A drone's video processor gives off 1.8 W and needs cooling at up to 45 °C outside. It hangs under the main board: 12 x 12 mm, 1.2 mm thick, centred at x 0, y 2. A soft thermal pad of the same area, 1 mm thick, goes below it and should be squeezed by about a quarter. Four 1.6 mm screws at x ±15, y ±19.5 come from below and pass through the board into the frame. The belly's inner floor lies 6 mm under the board and has five slots, each 23 mm long across the aircraft, between y -13 and 13; air moves through them in flight. The free space is x ±19 and y ±27. Build 20,000 a year.

Only 6 mm of height is free, so the sink is a thin finned plate that also clamps the pad. A rail at each end bears on the board at the screws and holds the 1 mm base 1.95 mm below it. Less the 1.2 mm chip, that leaves 0.75 mm for the pad, the quarter's squeeze asked for, with nothing to adjust.

Nine fins at 3.5 mm pitch run across the aircraft, as the slots do, and end 0.4 mm above the floor. Fins and base offer about 28 cm². With moving air at an assumed 25 W/m²K the rise is 1.8 / (25 x 0.0028) = 26 K, to be tested. Parked, with still air, it will run much hotter: at an assumed 8 W/m²K the rise is 1.8 / (8 x 0.0028) = 80 K, which makes 125 °C at 45 °C outside, too hot for most processors. The sink alone doesn't cover that case, so the firmware must hold the processor to 0.9 W on the ground, which halves the rise to 40 K.

The section is the same all along x, so it is extruded in 6063-T6 and sawn to 34 mm; four 1.9 mm holes finish it. Black anodising helps a little with radiation.

The model, in FreeCAD:

```python
"""Heat sink. The board's underside is at z = 11, the belly's outer face at z = 4."""

import FreeCAD as App
import Part
from FreeCAD import Vector

WALL = 1.0
SIDES = (1, -1)
BELLY = 4
CLEAR = 1.9
MAIN_Z = 11
SINK_SCREWS = [(s * 15, y) for s in SIDES for y in (-19.5, 19.5)]


def flipped(plan, side):
    return [(side * p[0], *p[1:]) for p in plan]


def symmetric(half):
    """A plan from its +x half."""
    return half + [p for p in flipped(half, -1)[::-1] if p[0]]


def steps(a, b, count):
    return [a + (b - a) * k / count for k in range(count + 1)]


CHIP_H = 1.2
PAD_T, PAD_SQUEEZE = 1, 0.25
SINK_W, SINK_RAIL, SINK_FOOT = 34, 3, BELLY + WALL + 0.4


def sink_profile():
    """The extrusion's (y, z) section: a base under the processor, a rail at each end, and fins toward the belly."""
    top, y = MAIN_Z - CHIP_H - PAD_T + PAD_SQUEEZE, SINK_SCREWS[1][1]
    half = [(y - SINK_RAIL, top), (y - SINK_RAIL, MAIN_Z), (y + SINK_RAIL - 0.5, MAIN_Z), (y + SINK_RAIL - 0.5, MAIN_Z - 1.8), (y - SINK_RAIL + 1, MAIN_Z - 1.8), (y - SINK_RAIL + 1, top - 1)]
    for fin in steps(14, 3.5, 3):
        half += [(fin + 0.5, top - 1), (fin + 0.4, SINK_FOOT), (fin - 0.4, SINK_FOOT), (fin - 0.5, top - 1)]
    return symmetric(half + [(0.5, top - 1), (0.4, SINK_FOOT)])


def make_heat_sink():
    points = [Vector(-SINK_W / 2, y, z) for y, z in sink_profile()]
    section = Part.Face(Part.makePolygon(points + points[:1]))
    sink = section.extrude(Vector(SINK_W, 0, 0))
    holes = [Part.makeCylinder(CLEAR / 2, 4, Vector(x, y, 8)) for x, y in SINK_SCREWS]
    return sink.cut(holes)


result = make_heat_sink()
Part.show(result)
```
